- Turning body of a small six-axis arm. It carries the shoulder joint and passes a 13.5 mm cable bundle from below to the shoulder's far end.
- Datum: upright turning axis and floor. The fixed base ends 199 mm up.
- Driven flange below: face at 219, spigot 111.88, eight M5 and a 4 mm dowel on a 130 circle.
- Shoulder axis: crosswise, 88 ahead, 330 up.
- Near end: reducer flange 115 × 9, seated 49 from the middle; body 90; twelve M4 on 102.
- Far end: bearing 78 × 10, outer face 68.5 from the middle.
- Lower arm: cheeks 143 apart. Its box starts 64.5 from the shoulder axis, 40 ahead to 56 behind its centreline, corners rounded 25; it swings 65° back, 150° forward.
- Stop pin 12 × 24, soft steel, upright, 90 ahead, tip at 193. In a crash it bends before the castings yield, and is then pulled and renewed.
- Setting pins, 4 mm, used with the arm upright: one drops into the base's top, 88 behind the turning axis; one comes through the far cheek, 47 from the shoulder axis, 45° below level to the rear.
- Rear access to the cables, under a lid 86 × 72.
- Peak 178 N m about the shoulder; 210 N weight.
- 1,500 a year.

An upright ring and a crosswise drum have to become one stiff, hollow body. I sand cast it in A356 on its side, since cores give the cable way and 5.5 mm walls that milling from solid could not reach.

- The drum has no step. Its radius is 62 mm at the middle, drafted by 1° to 60.8 at both faces. That leaves 2.8 mm round the 116 mm recess for the reducer's flange and 2.5 mm to the arm's box at 64.5. The far end needs only about 57, but the mould parts at the middle: a drum that grew only near the reducer would have a 5 mm undercut, which the pattern cannot be drawn past without a core outside. The core inside is larger to match, so the drum's wall stays at 5 to 6 mm and the larger far end costs less than 0.1 kg.
- The 90 mm bore centres the reducer. The far seat is 77.97 mm, a press fit for the bearing.
- The drum's faces stand 68.5 mm from the middle, 3 mm inside the cheeks.
- The neck is 94 mm wide. Its back slopes at 35°, which gives the lid a flat face over an opening of 66 × 44 mm.
- The bolting ring is 12 mm thick, so the M5 threads go right through.
- The stop pin sits 15 mm deep in a nose and stands out 9 mm, short enough to be stiff and free to be pulled.

The model, in build123d:

```python
"""Turret."""

import math
from collections import namedtuple
from functools import cache
from build123d import *

SHOULDER_X, SHOULDER_Z = -88, 330
DRAFT, STOCK, WALL = 1, 1.5, 5  # sand castings: draft, machining stock, wall
LEAD = 0.5  # lead-in chamfer of seats and spigots
PITCH = {2.5: 0.45, 3: 0.5, 4: 0.7, 5: 0.8, 6: 1, 8: 1.25, 10: 1.5}
Hollow = namedtuple("Hollow", "flange thick pcd hole body depth out bore shaft face out_pcd out_n out_m seat end end_pcd cover_pcd")
SIZE_25 = Hollow(115, 9, 102, 4, 90, 27.5, 21, 29, 35, 76, 57, 12, 4, 40, 42, 35.5, 77)
FLANGE_SCREWS = 12
BEARINGS = {"6812": (60, 78, 10), "6808": (40, 52, 7), "6806": (30, 42, 7), "6703": (17, 23, 4), "6802": (15, 24, 5), "6901": (12, 24, 6), "688": (8, 16, 5), "684": (4, 9, 4)}
AT_JOINTS = ("6812", "6808", "6806")
SLIP = 0.02
SEATS = {name: (round(0.9996 * outer, 2) if name in AT_JOINTS else outer + SLIP, wide) for name, (_, outer, wide) in BEARINGS.items()}  # N7 where pressed
NECK_R = 80
SEAM = 199
J1_SEAT = 192
STOP_PIN, STOP_CIRCLE, STOP_DEEP = (12, 24), 90, 6  # diameter and length; from J1; its tip below the base's top
ZERO_PIN, ZERO_DEPTH, J1_ZERO_X = 4, 4, 88  # at the home pose a setting pin drops through one link into the next
SWIVEL_RIM = 6
SWIVEL_PILOT = 112
SWIVEL_PCD = 130
J1_OUT = J1_SEAT + SIZE_25.out
SKIRT_LOW, SKIRT_TOP, CONE_R, CONE_TOP = SEAM + 1, 237, 40, 284
NECK_HALF, RIDGE_X, RIDGE_Z, SLOPE = 47, -2, 311, 35
DRUM_HALF, DRUM_END, DRUM_R = 70, 68.5, 62  # the reducer's output, the drum's faces, and its radius at the parting, from where it is drafted both ways
RING_THICK = 12
SUPPORT_SHOULDER = 72
LID_LENGTH = 84
LID_WIDTH = 72
LID_MID = 45
LID_SCREWS = [(-37, -30), (-37, 30), (-4, -31), (-4, 31), (31, -27), (31, 27)]
STOP_FROM, STOP_TO, STOP_R, STOP_Y = -62, -43, 95, -66  # the boss under the shoulder, as angles about J2
ZERO_R, ZERO_ANGLES = 47, (-45, 45)  # setting holes of J2 and J3 in the far cheek
X, Y, Z = Vector(1, 0, 0), Vector(0, 1, 0), Vector(0, 0, 1)
ON = (Align.CENTER, Align.CENTER, Align.MIN)
UNDER = (Align.CENTER, Align.CENTER, Align.MAX)
WORLD = Location()


def at(origin, out, across=None):
    """A place whose z points out of a face."""
    return Plane(origin, x_dir=across or (Y if abs(Vector(out).X) > 0.99 else X), z_dir=out).location


def side(y):
    """The plane at y, drawn in x and z; it faces -y."""
    return Plane.XZ.offset(-y)


def polar(radius, degrees, centre=(0, 0)):
    return centre[0] + radius * math.cos(math.radians(degrees)), centre[1] + radius * math.sin(math.radians(degrees))


def circle_of(place, pcd, count, start=0):
    return [place * Pos(*polar(pcd / 2, start + 360 * k / count)) for k in range(count)]


def spots(place, points):
    return [place * Pos(*p) for p in points]


def raised(places, height):
    return [p * Pos(0, 0, height) for p in places]


Holes = namedtuple("Holes", "places d depth kind", defaults=["plain"])  # plain, blind, reamed, reamed blind, sunk, tapped or tapped through


def drill(*sets):
    """Cuts sets of holes into the part being built. A blind thread has three pitches of core hole under it."""
    for holes in sets:
        with Locations(*raised(holes.places, 0.6)):
            Cylinder(holes.d / 2, holes.depth + 0.6, align=UNDER, mode=Mode.SUBTRACT)
            if holes.kind == "tapped":
                Cylinder((holes.d - PITCH[holes.d]) / 2, holes.depth + 0.6 + 3 * PITCH[holes.d], align=UNDER, mode=Mode.SUBTRACT)
            if holes.kind == "blind":
                with Locations((0, 0, -holes.depth - 0.6)):
                    Cone(0, holes.d / 2, 0.3 * holes.d, align=UNDER, mode=Mode.SUBTRACT)
            if holes.kind == "reamed blind":
                Cylinder(holes.d / 2 - 0.1, holes.depth + 0.6 + 1, align=UNDER, mode=Mode.SUBTRACT)


def turned(points, place=WORLD):
    """A solid of revolution about the z of place, from (radius, z) corners; a third number rounds the corner."""
    with BuildPart() as body:
        with BuildSketch(Plane(place * Plane.XZ.location)):
            add(outline(points))
        revolve(axis=Axis(place.position, Plane(place).z_dir))
    return body.part


def outline(points):
    """A polygon; a third number rounds that corner."""
    corners = [p[:2] for p in points]
    area = sum(a[0] * b[1] - a[1] * b[0] for a, b in zip(corners, corners[1:] + corners[:1]))
    with BuildSketch() as sketch:
        Polygon(*(corners if area > 0 else corners[::-1]), align=None)
        for p in points:
            if len(p) > 2:
                fillet(sketch.vertices().sort_by_distance((*p[:2], 0))[0], p[2])
    return sketch.sketch


def prism(sketch, plane, length, taper=0):
    with BuildPart() as body:
        with BuildSketch(plane):
            add(sketch)
        extrude(amount=length, taper=taper)
    return body.part


def drafted(sketch, half, edge=0):
    """A side view drawn out to both sides of the parting y = 0, with draft and rounded edges."""
    with BuildPart() as body:
        add(prism(sketch, side(0), half, DRAFT))
        if edge:
            fillet(body.faces().sort_by(Axis.Y)[0].edges(), edge)
        mirror(about=Plane.XZ)
    return body.part


def blend(solid, radius, wanted=lambda edge: True):
    """Adds a solid to the part being built, with a fillet in the corner where the two meet."""
    add(solid)
    fillet([edge for edge in edges(Select.NEW) if wanted(edge)], radius)


def bore(place, *steps):
    """What a boring tool takes from the face at place: (diameter, depth) steps, each with its lead-in."""
    points, top = [(0, 4), (steps[0][0] / 2 + LEAD, 4)], 0
    for d, depth in steps:
        points += [(d / 2 + LEAD, -top), (d / 2, -top - LEAD), (d / 2, -depth)]
        top = depth
    return turned(points + [(0, -top)], place)


def skim(place, length=400, width=400):
    """What a face mill takes off above place."""
    with BuildPart() as stock:
        with Locations(place):
            Box(length, width, 12, align=ON)
    return stock.part


SLOPE_FACE = Location((RIDGE_X, 0, RIDGE_Z), (0, SLOPE, 0)) * Pos(LID_MID, 0, 0)
TURRET_RING = at((0, 0, J1_OUT + SWIVEL_RIM), -Z)
J2_UNIT = at((SHOULDER_X, SIZE_25.out - DRUM_HALF, SHOULDER_Z), -Y)
STOP_ROOT = SKIRT_LOW + 2
STOP_NOSE = [(-76, STOP_ROOT), (-101, STOP_ROOT, 2), (-101, 214, 3), (-85, 237), (-76, 237)]
ZERO_LUG = (203, 218)
NOSE_SLANT = at((-93, 0, 225.5), (-23, 0, 16), Y)
TURRET_HOLES = {
    "swivel": Holes(circle_of(TURRET_RING, SWIVEL_PCD, 8, 22.5), 5, RING_THICK + 1, "tapped through"),
    "dowel": Holes(circle_of(TURRET_RING, SWIVEL_PCD, 1), 4, RING_THICK + 1, "reamed"),
    "J1 zero": Holes([at((J1_ZERO_X, 0, ZERO_LUG[0]), -Z)], ZERO_PIN, ZERO_LUG[1] - ZERO_LUG[0], "reamed"),
    "J2 zero": Holes([at((x, DRUM_END, z), Y) for x, z in [polar(ZERO_R, ZERO_ANGLES[0], (SHOULDER_X, SHOULDER_Z))]], ZERO_PIN, ZERO_DEPTH, "reamed blind"),
    "reducer": Holes(circle_of(J2_UNIT, SIZE_25.pcd, FLANGE_SCREWS), 4, 12, "tapped"),
    "lid": Holes(spots(SLOPE_FACE, LID_SCREWS), 4, 13, "tapped through"),
    "stop pin": Holes([at((-STOP_CIRCLE, 0, STOP_ROOT), -Z)], STOP_PIN[0], SEAM - STOP_DEEP + STOP_PIN[1] - STOP_ROOT, "reamed blind"),
    "transport": Holes(spots(NOSE_SLANT, [(-10, 0), (10, 0)]), 6, 8, "tapped"),
}


def drum_seat(unit):
    """The steps in a drum's near face that take a reducer's flange and body."""
    deep = unit.out - DRUM_HALF + DRUM_END
    return (unit.flange + 1, deep), (unit.body, deep + 15)


def neck(inset):
    """The body between skirt and drum: flat sides, a sloping back, and a round front that leans out under the drum."""
    low, top = SKIRT_TOP - 12 + 1.2 * inset, RIDGE_Z - inset
    lift = (STOCK + 0.7 - 2.1 * inset) / math.cos(math.radians(SLOPE))
    ridge = RIDGE_X + (lift + inset) / math.tan(math.radians(SLOPE))
    back = RIDGE_Z + lift - (90 - RIDGE_X) * math.tan(math.radians(SLOPE))
    with BuildPart() as body:
        for z, reach in ((low, 1), (SHOULDER_Z, 46)):
            with BuildSketch(Plane.XY.offset(z)):
                with Locations((-reach / 2, 0)):
                    SlotCenterToCenter(reach, 2 * (NECK_R - 1.5 - inset))
        loft(ruled=True)
        add(drafted(outline([(-130, low - 20), (90, low - 20), (90, back), (ridge, top), (-130, top)]), NECK_HALF - inset, 8 - inset), mode=Mode.INTERSECT)
    return body.part


@cache
def turret_outside():
    shoulder = (SHOULDER_X, SHOULDER_Z)
    end = DRUM_END + STOCK
    with BuildPart() as turret:
        add(turned([(0, SKIRT_LOW - STOCK - 1.5), (NECK_R, SKIRT_LOW - STOCK), (NECK_R, SKIRT_TOP, 8), (CONE_R, CONE_TOP), (0, CONE_TOP)]))
        blend(neck(0), 2, lambda edge: edge.center().Z < CONE_TOP - 5)
        blend(turned([(0, -end), (DRUM_R - 1.2, -end), (DRUM_R, 0), (DRUM_R - 1.2, end), (0, end)], at((SHOULDER_X, 0, SHOULDER_Z), -Y)), 5)
        boss = outline([polar(DRUM_R - 7, STOP_FROM, shoulder), (*polar(STOP_R, STOP_FROM, shoulder), 3), (*polar(STOP_R, STOP_TO, shoulder), 3), polar(DRUM_R - 7, STOP_TO, shoulder)])
        add(prism(boss, side(-NECK_HALF + 3), -STOP_Y - NECK_HALF + 3, 2 * DRAFT))
        add(drafted(outline(STOP_NOSE), 20, 1.2))
        add(drafted(outline([(NECK_R - 3, ZERO_LUG[0]), (94, ZERO_LUG[0], 2), (94, ZERO_LUG[1], 2), (NECK_R - 3, ZERO_LUG[1])]), 6))  # zero mark
        add(prism(outline([(-14, 291, 2), (8, 291, 2), (8, 299, 2), (-14, 299, 2)]), side(-NECK_HALF + 1), 2.2, 10))  # pad for the axis mark
    return turret.part


@cache
def turret_room():
    ring = J1_OUT + SWIVEL_RIM
    skirt, inner, seat = NECK_R - WALL - 0.5, DRUM_R - WALL, DRUM_HALF - SIZE_25.out
    with BuildPart() as room:
        add(turned([(0, SEAM - 8), (skirt, SEAM - 8), (skirt, ring - STOCK), (SWIVEL_PILOT / 2 - 2, ring - STOCK), (SWIVEL_PILOT / 2 - 2, ring + RING_THICK),
                    (skirt, ring + RING_THICK, 1.5), (skirt, SKIRT_TOP - 1.5), (CONE_R - 3, CONE_TOP - 4), (0, CONE_TOP - 4)]))
        add(neck(WALL + 0.5))
        with Locations(J2_UNIT):  # boss of the J2 reducer
            Cylinder(DRUM_R - 1.5, 13.5, align=UNDER, mode=Mode.SUBTRACT)
        add(turned([(0, -DRUM_HALF - 6), (34, -DRUM_HALF - 6), (34, 15 - DRUM_END), (44, 15 - DRUM_END), (46, 7 - DRUM_END), (inner - 1, 7 - DRUM_END, 2), (inner - 0.5, 31.5, 3), (43, 36), (43, seat + STOCK),
                    (SIZE_25.flange / 2 - 1.5, seat + STOCK), (SIZE_25.flange / 2 - 1.5, DRUM_HALF + 6), (0, DRUM_HALF + 6)], at((SHOULDER_X, 0, SHOULDER_Z), -Y)))
        with BuildSketch(Plane(SLOPE_FACE * Pos(-3, 0, 6))):
            RectangleRounded(LID_LENGTH - 18, LID_WIDTH - 28, 8)
        extrude(amount=-22)
    return room.part


with BuildPart() as turret:
    add(turret_outside())
    add(turret_room(), mode=Mode.SUBTRACT)
    with Locations((0, 0, SKIRT_LOW)):
        Cylinder(NECK_R + 2, 6, align=UNDER, mode=Mode.SUBTRACT)
    with Locations(TURRET_RING):
        Cylinder(NECK_R - WALL - 0.5, 6, align=ON, mode=Mode.SUBTRACT)
    add(bore(TURRET_RING, (SWIVEL_PILOT, RING_THICK + 1)), mode=Mode.SUBTRACT)
    add(skim(SLOPE_FACE, 110, 110), mode=Mode.SUBTRACT)
    for way in (-1, 1):
        add(skim(at((SHOULDER_X, way * DRUM_END, SHOULDER_Z), way * Y), 126, 126), mode=Mode.SUBTRACT)
    add(bore(at((SHOULDER_X, -DRUM_END, SHOULDER_Z), -Y), *drum_seat(SIZE_25)), mode=Mode.SUBTRACT)
    add(bore(at((SHOULDER_X, DRUM_END, SHOULDER_Z), Y), SEATS["6812"], (SUPPORT_SHOULDER, 16)), mode=Mode.SUBTRACT)
    drill(*TURRET_HOLES.values())

result = turret.part
```
